A small air cylinder closes a gripper by pushing two flat links apart. Your part connects its rod to them. Datum is the rod's shoulder: the rod is 6 mm across, with two flats 5 mm apart, and ends in an M4 thread 5.5 mm long. The links are 2 mm thick and 6 mm wide with round ends. They lie one on the other and turn on a common 3 x 10 mm pin, 9.4 mm from the shoulder. They swing to both sides of the axis. The gripper's frame is pushed over this part after it has been tightened, through an 11 mm bore. Thrust is up to 100 N either way, several times a minute, and the thread must not work loose. One per gripper, 300 a year.

The frame's bore limits the diameter, so the head is 10.5 mm across. It is free-cutting steel, turned, then slotted and cross-drilled, and blackened.

The head is 12.9 mm long. An M4 thread runs 6.1 mm from the shoulder to the slot, enough for the whole 5.5 mm of the rod's thread. The slot is 4.2 mm high, which gives two 2 mm links 0.2 mm of play, and it ends 3.3 mm behind the pin, so the links' 3 mm end radius turns freely.

The tongues above and below are 3.1 mm thick. The pin is pressed into both, in a hole 0.02 mm under size, and the links turn on it.

Two flats, 9 mm apart, take one spanner while another holds the rod. The thread can then be tightened without twisting the piston's seals. It goes in with medium thread locker, because the links keep the head from turning but the rod can still turn and unscrew itself.

CAD program (CadQuery, mm):

```python
"""Rod head. Origin: at the rod's shoulder."""

import math
import cadquery as cq

LEAD_IN = 0.5
TIGHT = 0.02  # off the diameter of a hole that a pin or bearing is pressed into
ROD_OUT = 4
ROD_THREAD = (4, 5.5)
PIVOT_X = -50
PIVOT_Y = 8
JAW_TAIL = (20, 7)
JAW_OPEN = 16
TOGGLE_L = 18
TOGGLE_T = 2
TOGGLE_PLAY = 0.1
PIN_D = 3
ROD_HEAD_D = 10.5
ROD_HEAD_NOSE = 3.5
ROD_HEAD_SLOT = 6.8
ROD_HEAD_FLATS = 9


def toggle(opening):
    """The rod's pin, from the middle of the cylinder's front face, with the jaw opened by that angle from parallel."""
    a = math.radians(opening)
    x = JAW_TAIL[0] * math.cos(a) + JAW_TAIL[1] * math.sin(a)
    y = JAW_TAIL[1] * math.cos(a) - JAW_TAIL[0] * math.sin(a)
    return PIVOT_X + x + math.sqrt(TOGGLE_L**2 - (PIVOT_Y + y) ** 2)


ROD_PIN = toggle(JAW_OPEN)
ROD_HEAD_PIN = -ROD_OUT - ROD_PIN

r, end = ROD_HEAD_D / 2, -ROD_HEAD_PIN - ROD_HEAD_NOSE

flats = cq.Workplane("XY").box(4 * ROD_HEAD_D, ROD_HEAD_FLATS, 2 * ROD_HEAD_D)
slot = (
    cq.Workplane("XY", origin=(end, 0, 0))
    .box(ROD_HEAD_SLOT, ROD_HEAD_D, 2 * (TOGGLE_T + TOGGLE_PLAY), centered=(False, True, True))
)
pin = (
    cq.Workplane("XY", origin=(-ROD_HEAD_PIN, 0, 0))
    .circle((PIN_D - TIGHT) / 2)
    .extrude(r, both=True)
)

head = (
    cq.Workplane("YZ")
    .circle(r)
    .extrude(end)
    .edges("%CIRCLE")
    .chamfer(LEAD_IN)
    .faces(">X")
    .workplane(origin=(0, 0, 0))
    .hole(ROD_THREAD[0], -end - ROD_HEAD_SLOT)
    .intersect(flats)
    .cut(slot)
    .cut(pin)
)

result = head
```
